Weather skin of a robotic mower; lifts off upward. Origin: ground under mid-axle; x forward, z up, mm.
- Chassis seats, screwed from below: (-58, ±130, 188), (75, ±132, 188), (200, ±160, 174), (305, ±158, 168).
- Wheels: 230 across at x = 0, inner faces y = ±168. Drive flanges, 84 across, stand beside the chassis.
- Bumper: top z = 121, forward of x = 288; slides back 8.
- Handle: 160 wide, z = 104 to 125, at the tail.
- Tail panel: screws (-86, ±72), (2, ±44), seats z = 208.
- Stop button: x = -44, springs y = ±25 on z = 197.5, magnet stem between; sensor turret 8 x 21 at x = -33. A 200 N slap ends here.
- Chassis lid: top z = 190 under the tail panel; it carries the turret. The pressed stem ends 1 above it.
- Antenna: 68 across, level at (82, 0, 238), M3 screws (82, ±22); its cover's screws (82±38, ±42), peg (42, 0).
- Camera pod: seats (274, ±22, 250), (316, ±22, 246).
- Dock arms: y = ±68, z = 156; beacon z = 159.
- Two rain studs, 9 apart.
- Sun, rain. 10,000 a year.

Nearly every neighbour meets this skin somewhere, so one moulding with its seats built in saves brackets and joints. ASA keeps its colour in the sun and needs no paint. Walls are 3 mm and lean in by 2.5 degrees, which frees them from the mould.

The sides pass inside the wheels with at least 12 mm to spare, then widen in front of them, so the shell lifts off with the wheels on. Arches clear the drive flanges, and cut-outs leave room for handle and bumper.

The roof is a shallow gable that sheds rain. Panel and antenna sit in recesses with level floors; the antenna's has two drain holes. A raised plinth carries the pod, and a small dish the rain studs. Apart from the rain studs, all screws enter from below and none shows on top.

Two tubes guide the button's springs and also stop the button. A slap of 200 N puts under 4 MPa on a tube's end, even if one takes it all. The floor under the tubes governs: plain, 3 mm thick and 130 mm long between its supports, it would see about 37 MPa, close to ASA's yield of some 45, and sink about 4 mm, so the stem would strike the lid after 1 mm. Two ribs on the floor therefore flank each tube, 2 mm thick and 20 mm high, and run along x from the recess's front wall to 6 mm short of the tail's edge. They pass beside the bore, which stays free for its spring; a single rib that met the tube head-on would squeeze its 1.8 mm wall oval. With all 200 N on one tube, its pair carries 200 x 130 / 4 = 6500 N mm, which puts about 12 MPa on the ribs and keeps the sag under 1 mm. The stem hangs midway between the tubes and sinks half as far, under 0.5 mm, so it stays clear of the lid. A 5 mm hole drains the channel that each pair closes off ahead of its tube. Only the openings in the nose, flared for the dock's arms, need a slide.

The model, in CadQuery:

```python
"""Shell."""

import math

import cadquery as cq

WALL = 3
THIN = 2.5
DRAFT, FINE_DRAFT = 1.5, 0.5
BOSS_D, PILOT_D, CLEAR_D = 8.4, 3.3, 4.6  # for 4.2 thread-forming screws
SEAT_D = 16  # hollow seats that take a screw's head
M3_CLEAR = 3.4
MAGNET_D = 6
SKIRT_Z, TAIL_Z, SHELL_LEAN, ROOF_EDGE_R = 60, 102, 2.5, 3
TAIL_X, NOSE_X = -115, 485
TAIL_CORNER, WAIST, SHOULDER, FLANK, CREASE = (-107, 151), (137, 160), (159, 214), (300, 204), (442, 158)
TAIL_R, WAIST_R, SHOULDER_R = 56, 22, 30
ROOF_Y = (0, 110, 220)
ROOF = [(-135, 246, 218, 188), (-45, 249, 221, 184), (45, 252, 223, 177), (135, 255, 224, 171),
        (225, 250, 220, 169), (315, 238, 212, 165), (405, 216, 198, 160), (495, 180, 173, 150)]  # x, then the heights at ROOF_Y
ARCH = [(-62, TAIL_Z, 8), (-44, 166, 35), (72, 166, 70), (160, 76, 20), (183, SKIRT_Z, 4)]  # x, z, radius
BAND_X, BAND_Z, BAND_R = 277, 124, 30  # the opening for the bumper
GRIP_Y, GRIP_Z, GRIP_R, GRIP_STEP_Y, GRIP_STEP_Z = 83, 158, 24, 38, 166  # the cut-out in the tail
PANEL_Z, PANEL_Y, PANEL_FRONT = 197.5, 105, (22, 60)
PANEL_SCREWS, PANEL_SEAT_Z = [(x, s * y) for x, y in ((-86, 72), (2, 44)) for s in (1, -1)], 208
PORT_Y = 68
PORT_Z = 156
PORT_R = 7
THROAT_W, THROAT_H, FLARE_W, FLARE_H = 34, 23, 44, 28  # each port flares out from its throat
EYE_Z, EYE_W, EYE_H = 159, 11, 15
SHELL_MOUNTS = [(x, s * y, z) for x, y, z in ((-58, 130, 188), (75, 132, 188), (200, 160, 174), (305, 158, 168)) for s in (1, -1)]
RAIN_X, RAIN_Y, RAIN_Z, RAIN_PITCH, RAIN_L, RAIN_W = 178, 26, 245, 9, 20, 11  # two studs in one level dish, left of the ridge
HATCH_X = 82
HATCH_TOP = 267
WELL_L, WELL_W, WELL_Z, WELL_DRAINS = 94, 106, 238, [(HATCH_X, 45), (HATCH_X, -45)]
HATCH_SCREWS = [(HATCH_X + i * 38, j * 42) for i in (1, -1) for j in (1, -1)]
ANTENNA_SCREWS = [(HATCH_X, 22), (HATCH_X, -22)]
ANTENNA_LEAD_D = 11  # the antenna's SMA plug passes through it
HATCH_PEG = (HATCH_X - 40, 0)
SPRUE_PAD = (HATCH_X + 50.5, 0, 256)
BUTTON_X = -44
BUTTON_TRAVEL = 5
BUTTON_FOOT = 227
BUTTON_SPRING_Y = 25
SPRING_ROOM = 9
FLOOR_RIB_T, FLOOR_RIB_H, FLOOR_RIB_Y = 2, 20, 6  # ribs on the recess's floor, so far to each side of a spring guide's middle
FLOOR_DRAINS = [(12, s * BUTTON_SPRING_Y) for s in (1, -1)]  # between the ribs, ahead of each spring guide
POD = cq.Location((341, 0, 256), (0, 1, 0), 6)
FAIRING_FOOT = -34
PLINTH_X, PLINTH_L, PLINTH_W, PLINTH_Z = -45, 66, 68, -13
FAIRING_SCREWS = [(x, s * 22) for x in (-66, -24) for s in (1, -1)]
POD_LEAD_D = 12
POD_LEAD_X = -30
HALL_W = 16
STOP_HALL_X = BUTTON_X + 11.2


def slope(angle):
    return math.tan(math.radians(angle))


def at(points, solid):
    """A copy of the solid at each point."""
    return [solid.translate(cq.Vector(*p)) for p in points]


def together(solids):
    return cq.Workplane().newObject(solids)


def pin(d, z0, z1, draft=0.0):
    """A round boss or core about Z, d across at z0, that narrows by its draft on the way to z1."""
    height, foot, way = abs(z1 - z0), cq.Vector(0, 0, z0), cq.Vector(0, 0, 1 if z1 > z0 else -1)
    if not draft:
        return cq.Solid.makeCylinder(d / 2, height, foot, way)
    return cq.Solid.makeCone(d / 2, d / 2 - height * slope(draft), height, foot, way)


def boss(d, tip, root, draft=FINE_DRAFT):
    """A round boss that is d across at its tip and grows toward its root."""
    return pin(d, tip, root, -draft)


def pilot(mouth, end, d=PILOT_D):
    """The cored hole for a thread-forming screw."""
    return pin(d + 0.1, mouth, end, FINE_DRAFT)


def rounded(face, corners):
    """The face with a fillet at each corner (x, y, radius)."""
    for x, y, r in corners:
        corner = min(face.Vertices(), key=lambda v: (v.Center() - cq.Vector(x, y, 0)).Length)
        face = face.fillet2D(r, [corner])
    return face


def outline(corners):
    """A face in XY through corners (x, y) or (x, y, radius)."""
    clockwise = sum(a[0] * b[1] - a[1] * b[0] for a, b in zip(corners, [*corners[1:], corners[0]])) < 0
    points = [cq.Vector(c[0], c[1], 0) for c in (corners[::-1] if clockwise else corners)]
    face = cq.Face.makeFromWires(cq.Wire.makePolygon(points, close=True))
    return rounded(face, [c for c in corners if len(c) > 2 and c[2]])


def both_sides(corners):
    """The corners of a left half, followed by those of the right half."""
    return [*corners, *((c[0], -c[1], *c[2:]) for c in reversed(corners))]


def oblong(length, width, r=0, x=0, y=0):
    return outline([(x + i * length / 2, y + j * width / 2, r) for i, j in ((1, 1), (-1, 1), (-1, -1), (1, -1))])


def prism(face, z0, z1, draft=0.0):
    """The face, laid at z0 and drawn to z1; its sides lean in by the draft."""
    return cq.Solid.extrudeLinear(face.translate(cq.Vector(0, 0, z0)), cq.Vector(0, 0, z1 - z0), draft)


def across(face, reach=300):
    """A side view (x, z), drawn right through along Y."""
    return prism(face, -reach, reach).moved(cq.Location(cq.Plane.named("XZ")))


def along(face, x0, x1, draft=0.0):
    """A front view (y, z), drawn along X."""
    return prism(face, x0, x1, draft).moved(cq.Location(cq.Plane.named("YZ")))


def shell_plan():
    flip = lambda p: (p[0], -p[1])
    plan = (
        cq.Workplane("XY")
        .moveTo(*TAIL_CORNER)
        .threePointArc((TAIL_X, 0), flip(TAIL_CORNER))
        .lineTo(*flip(WAIST))
        .lineTo(*flip(SHOULDER))
        .threePointArc(flip(FLANK), flip(CREASE))
        .threePointArc((NOSE_X, 0), CREASE)
        .threePointArc(FLANK, SHOULDER)
        .lineTo(*WAIST)
        .close()
    )
    corners = both_sides([(*TAIL_CORNER, TAIL_R), (*WAIST, WAIST_R), (*SHOULDER, SHOULDER_R)])
    return rounded(cq.Face.makeFromWires(plan.val()), corners)


def under_roof(drop=0):
    """All that lies under the gabled roof, or so far below it."""
    sections = []
    for x, *heights in ROOF:
        left, right = ([cq.Vector(x, s * y, z - drop) for y, z in zip(ROOF_Y, heights)] for s in (1, -1))
        foot = [left[-1], cq.Vector(x, ROOF_Y[-1], 0), cq.Vector(x, -ROOF_Y[-1], 0), right[-1]]
        lines = [cq.Edge.makeLine(a, b) for a, b in zip(foot, foot[1:])]
        sections.append(cq.Wire.assembleEdges([cq.Edge.makeSpline(left), *lines, cq.Edge.makeSpline(right[::-1])]))
    return cq.Solid.makeLoft(sections)


def shell_walls(inset=0):
    """The leaning walls of the shell as a solid, from under the skirt to above the roof."""
    below = 10
    plan = shell_plan().outerWire()
    sections = []
    for z in (SKIRT_Z - below, HATCH_TOP):
        section = plan.offset2D((SKIRT_Z - z) * slope(SHELL_LEAN) - inset, "intersection")[0]
        sections.append(section.translate(cq.Vector(0, 0, z)))
    return cq.Solid.makeLoft(sections, True)


def shell_body():
    body = cq.Workplane(obj=shell_walls()).intersect(under_roof())
    eaves = body.edges().filter(lambda e: e.BoundingBox().zmin > BAND_Z and e.BoundingBox().ylen > 1)
    return eaves.fillet(ROOF_EDGE_R)


def shell_room():
    return cq.Workplane(obj=shell_walls(WALL)).intersect(under_roof(WALL))


def panel_recess(more=0):
    """The room of the tail panel in the shell, or so much more all round."""
    plan = outline(both_sides([(TAIL_X - 20, PANEL_Y), (TAIL_X + 16, PANEL_Y), PANEL_FRONT]))
    top = HATCH_TOP
    rim = plan.outerWire().offset2D(more + (top - PANEL_Z - 20) * slope(DRAFT), "intersection")[0]
    return prism(cq.Face.makeFromWires(rim), top, PANEL_Z - more, DRAFT)


def antenna_well(more=0):
    return prism(oblong(WELL_L + 2 * more, WELL_W + 2 * more, 8 + more, HATCH_X), HATCH_TOP, WELL_Z - more, DRAFT)


def rain_dish(more=0):
    lean = 10
    spread = more + (HATCH_TOP - RAIN_Z + more) * slope(lean)
    return prism(oblong(RAIN_L + 2 * spread, RAIN_W + 2 * spread, 5 + spread, RAIN_X, RAIN_Y), HATCH_TOP, RAIN_Z - more, lean)


def rain_studs():
    return [(RAIN_X + s * RAIN_PITCH / 2, RAIN_Y) for s in (1, -1)]


def turret_plan(more=0):
    """The lid's turret round the stop's Hall board."""
    return oblong(7.6 + 2 * more, HALL_W + 4.8 + 2 * more, 1.5 + more, STOP_HALL_X)


def floor_ribs():
    """Two ribs past each spring guide, from the recess's front wall to just short of the tail panel's wall; they carry a slap on the button."""
    rear, front, root, tip = TAIL_X + 12, PANEL_FRONT[0] + 1, PANEL_Z - 1, PANEL_Z + FLOOR_RIB_H
    plan = oblong(front - rear, FLOOR_RIB_T + 2 * (tip - root) * slope(FINE_DRAFT), 0, (front + rear) / 2)
    places = [(0, s * BUTTON_SPRING_Y + y) for s in (1, -1) for y in (FLOOR_RIB_Y, -FLOOR_RIB_Y)]
    return at(places, prism(plan, root, tip, FINE_DRAFT))


def pod_plinth(less=0):
    lean, foot = 8, FAIRING_FOOT
    spread = 2 * (PLINTH_Z - foot) * slope(lean) - 2 * less
    return prism(oblong(PLINTH_L + spread, PLINTH_W + spread, 12 - less, PLINTH_X), foot, PLINTH_Z - less, lean).moved(POD)


def skirt_cuts():
    """The wheel arches, the opening for the bumper and the cut-out for the handle."""
    low = SKIRT_Z - 20
    side = outline([(TAIL_X - 20, low), (TAIL_X - 20, TAIL_Z), *ARCH, (BAND_X - 1, SKIRT_Z, 9), (BAND_X + 2, BAND_Z, BAND_R), (NOSE_X + 20, BAND_Z), (NOSE_X + 20, low)])
    grip = [(GRIP_Y + 12, TAIL_Z - 5), (GRIP_Y + 12, TAIL_Z), (GRIP_Y, TAIL_Z, 6), (GRIP_Y - 2, GRIP_Z, GRIP_R), (GRIP_STEP_Y + 7, GRIP_Z, 6), (GRIP_STEP_Y, GRIP_STEP_Z, 5)]
    return [across(side), along(outline([*grip, *((-c[0], *c[1:]) for c in reversed(grip))]), TAIL_X - 10, TAIL_X + 20)]


def nose_radius():
    bulge = NOSE_X - CREASE[0]
    return (CREASE[1] ** 2 + bulge ** 2) / (2 * bulge)


def port_flare(side):
    """The funnel round a charging port, square to the nose."""
    r, turn = nose_radius(), math.degrees(math.asin(PORT_Y / nose_radius()))
    skin = (
        cq.Location((NOSE_X - r, 0, PORT_Z))
        * cq.Location((0, 0, 0), (0, 0, 1), side * turn)
        * cq.Location((r - (PORT_Z - SKIRT_Z) * slope(SHELL_LEAN), 0, 0))
        * cq.Location((0, 0, 0), (0, 1, 0), -SHELL_LEAN)
        * cq.Location(cq.Plane.named("YZ"))
    )
    sections = [
        oblong(w, h, PORT_R).translate(cq.Vector(0, 0, z)).outerWire()
        for w, h, z in ((FLARE_W + 1, FLARE_H + 0.5, 0.2), (THROAT_W - 2, THROAT_H - 1, 0.4 - WALL))
    ]
    return cq.Solid.makeLoft(sections).moved(skin)


def nose_windows():
    """The two charging ports and the dock receiver's eye, which a slide forms."""
    flare, start = 3, NOSE_X + 5
    windows = [oblong(THROAT_W + 2, THROAT_H + 2, PORT_R, s * PORT_Y, PORT_Z) for s in (1, -1)] + [oblong(EYE_W + 1, EYE_H + 1, 4, 0, EYE_Z)]
    return [along(w, start, start - 32, flare) for w in windows] + [port_flare(s) for s in (1, -1)]


def shell_holes():
    """What passes through the roof: screws, studs, leads, rain from the well and the panel's recess, the button's stem and the lid's turret."""
    holes = at(PANEL_SCREWS, pin(CLEAR_D, PANEL_SEAT_Z - WALL - 1, PANEL_SEAT_Z + 1))
    well = [(HATCH_SCREWS, CLEAR_D), (ANTENNA_SCREWS, M3_CLEAR), (WELL_DRAINS, 5), ([(HATCH_X, 0)], ANTENNA_LEAD_D), ([HATCH_PEG], 4)]
    for points, d in well:
        holes += at(points, pin(d, WELL_Z - WALL - 1, WELL_Z + 1))
    pod = [(FAIRING_SCREWS, CLEAR_D + 0.6), ([(POD_LEAD_X, 0)], POD_LEAD_D)]
    for points, d in pod:
        places = [(POD * cq.Location((x, y, PLINTH_Z - WALL / 2))).toTuple()[0] for x, y in points]
        holes += at(places, pin(d, -WALL, WALL))
    holes += at(rain_studs(), pin(M3_CLEAR, RAIN_Z - WALL - 1, RAIN_Z + 1))
    holes += at(FLOOR_DRAINS, pin(5, PANEL_Z - WALL - 1, PANEL_Z + 1))
    holes += at([(BUTTON_X, 0)], pin(MAGNET_D + 4.4, PANEL_Z - WALL - 1, PANEL_Z + 1))
    return holes + [prism(turret_plan(1), PANEL_Z - WALL - 1, PANEL_Z + 1, 1)]


def shell_outside():
    """The shell as one solid, with all that the cavity of its mould forms."""
    guides = [(BUTTON_X, s * BUTTON_SPRING_Y) for s in (1, -1)]  # spring guides, which also stop the button
    return (
        shell_body()
        .cut(together([panel_recess(), antenna_well(), rain_dish()]))
        .union(cq.Workplane(obj=pod_plinth()).intersect(shell_walls()))
        .union(together(at([SPRUE_PAD[:2]], boss(6, SPRUE_PAD[2], SPRUE_PAD[2] - WALL, DRAFT))))
        .union(together(at(PANEL_SCREWS, boss(SEAT_D, PANEL_SEAT_Z, PANEL_Z - 1, 3))))
        .union(together(at(guides, boss(SPRING_ROOM + 3.6, BUTTON_FOOT - BUTTON_TRAVEL, PANEL_Z - 1))))
        .cut(together(at(guides, boss(SPRING_ROOM, PANEL_Z, BUTTON_FOOT))))
        .union(together(floor_ribs()))
    )


def shell_inside():
    """The room under the shell, less its bosses."""
    room = (
        shell_room()
        .cut(together([panel_recess(WALL), antenna_well(WALL), rain_dish(WALL)]))
        .union(pod_plinth(WALL))
        .union(together(at(PANEL_SCREWS, boss(SEAT_D - 2 * THIN, PANEL_SEAT_Z - WALL, PANEL_Z - WALL - 1, 3))))
    )
    for x, y, z in SHELL_MOUNTS:
        mount = cq.Workplane(obj=boss(BOSS_D, z, z + 40)).cut(pilot(z, z + 40))
        room = room.cut(mount.translate((x, y, 0)))
    return room


shell = (
    shell_outside()
    .cut(shell_inside())
    .cut(together(skirt_cuts()))
    .cut(together(nose_windows() + shell_holes()))
)

result = shell
```
